- Live axle that drives a greenhouse carrier along heating pipes.
- Datum: mid-length; x along the axle.
- Two bearing units, bore 30, centred at x = ±202.
- A roller at each end: bore 25 with an 8 mm keyway, from x = 238 to 303, loaded at 275. Each must be held endways and come off outward on the bench.
- One chain sprocket: bore 30, 8 mm keyway, x = 135 to 163, teeth at 139.
- Loads: 2.0 kN per roller, 4.1 kN when only one of the pair touches; chain pull 4.3 kN; torque 50 N m in steady running and 150 N m at its peak, which one roller, 130 mm across its tread, may take alone.
- 120 rpm, both ways; wet, with fertiliser.
- 300 a year.

Bearings and sprocket both want 30 mm, so I start from 30 mm bright C45 bar and leave its middle as it comes. Only the ends are turned, to 24.96 mm from x = 238, where the shoulder stops the roller. A turning axle can crack from a sharp inner corner at the shoulder, so both corners have a radius of 0.4 mm, which clears the 0.5 mm chamfer in the roller's bore.

The worst section is the sprocket's keyseat. There the lifted-roller case gives 251 N m upright; along the carrier the chain gives 232 and the roller's traction of 2.3 kN another 142, together 450. Over the 2,290 mm³ left beside the keyseat that is about 200 MPa, below the 300 at which C45 yields. But the axle turns, so its bending reverses, and beside a keyseat C45 endures only about 130 MPa. The 200 may therefore last only seconds at a time. In steady running, at 50 N m, it is 79 MPa with both rollers down and 122 on one, which the axle endures.

The roller keyseats are 50 long. If one roller takes all 150 N m, its key carries 12 kN, about 95 MPa on its flank.

Each end is tapped M10, 22 deep, and stops 0.5 mm short of the roller's face. An end washer therefore clamps the roller and not the axle. Zinc plating protects the finished piece. It adds about 0.02 mm to the diameter, and a middle of 30.00 mm would leave no room for that in the bearings. So the bar is ordered ground to f7, 29.96 to 29.98 mm, and measures about 29.98 to 30.00 mm when plated.

CAD program (FreeCAD, mm):

```python
"""Rail axle. It lies along z here, which is the brief's x; the origin is at mid-length."""

import FreeCAD as App
import Part
from FreeCAD import Vector

SIDES = (1, -1)
PLATE = 12
RAIL_AXLE_D = 30
JOURNAL_D = 25
ROLLER_IN = 238
ROLLER_OUT = 303
ROLLER_KEY_Z = 269
ROLLER_KEY_L = 50
RAIL_MOTOR_X = 116
SPROCKET_L = 28
SPROCKET_KEY_L = 36
CHAIN_GAP = 7
SPROCKET_X = RAIL_MOTOR_X + PLATE + CHAIN_GAP
SPROCKET_KEY_Z = SPROCKET_X + SPROCKET_L / 2
KEYS = {6: (6, 3.5, 2.8), 8: (7, 4, 3.3)}  # DIN 6885: height, depth in the shaft, depth in the hub


def spin(profile):
    """Revolves a profile of (radius, z) about z."""
    points = [Vector(r, 0, z) for r, z in profile]
    face = Part.Face(Part.makePolygon([*points, points[0]]))
    return face.revolve(Vector(0, 0, 0), Vector(0, 0, 1), 360)


def keyseat(shaft, w, length, z):
    """A round-ended seat on the +x side of a shaft along z."""
    x, r = shaft / 2 - KEYS[w][1], w / 2
    low, high = z - length / 2 + r, z + length / 2 - r
    outline = Part.Wire([
        Part.LineSegment(Vector(x, r, low), Vector(x, r, high)).toShape(),
        Part.Arc(Vector(x, r, high), Vector(x, 0, high + r), Vector(x, -r, high)).toShape(),
        Part.LineSegment(Vector(x, -r, high), Vector(x, -r, low)).toShape(),
        Part.Arc(Vector(x, -r, low), Vector(x, 0, low - r), Vector(x, r, low)).toShape(),
    ])
    return Part.Face(outline).extrude(Vector(KEYS[w][1] + 1, 0, 0))


AXLE_END = ROLLER_OUT - 0.5
JOURNAL_R = JOURNAL_D / 2 - 0.02
# the middle is ground to f7, which leaves room for the zinc; the shoulder's inner corner is round, against cracks
AXLE_HALF = [(RAIL_AXLE_D / 2 - 0.015, ROLLER_IN - 0.5), (RAIL_AXLE_D / 2 - 0.515, ROLLER_IN), (JOURNAL_R, ROLLER_IN), (JOURNAL_R, AXLE_END - 1), (JOURNAL_D / 2 - 1, AXLE_END)]
AXLE_PROFILE, AXLE_TAP = [(0, -AXLE_END), *((r, -z) for r, z in reversed(AXLE_HALF)), *AXLE_HALF, (0, AXLE_END)], 22

axle = spin(AXLE_PROFILE)
inner_corners = [
    e for e in axle.Edges
    if isinstance(e.Curve, Part.Circle)
    and abs(e.Curve.Radius - JOURNAL_R) < 1e-4
    and abs(abs(e.Curve.Center.z) - ROLLER_IN) < 1e-4
]
axle = axle.makeFillet(0.4, inner_corners)

for s in SIDES:
    axle = axle.cut(keyseat(JOURNAL_D, 8, ROLLER_KEY_L, s * ROLLER_KEY_Z))
    axle = axle.cut(Part.makeCylinder(10 / 2, AXLE_TAP, Vector(0, 0, s * AXLE_END), Vector(0, 0, -s)))
axle = axle.cut(keyseat(RAIL_AXLE_D, 8, SPROCKET_KEY_L, SPROCKET_KEY_Z))

result = axle
Part.show(result)
```
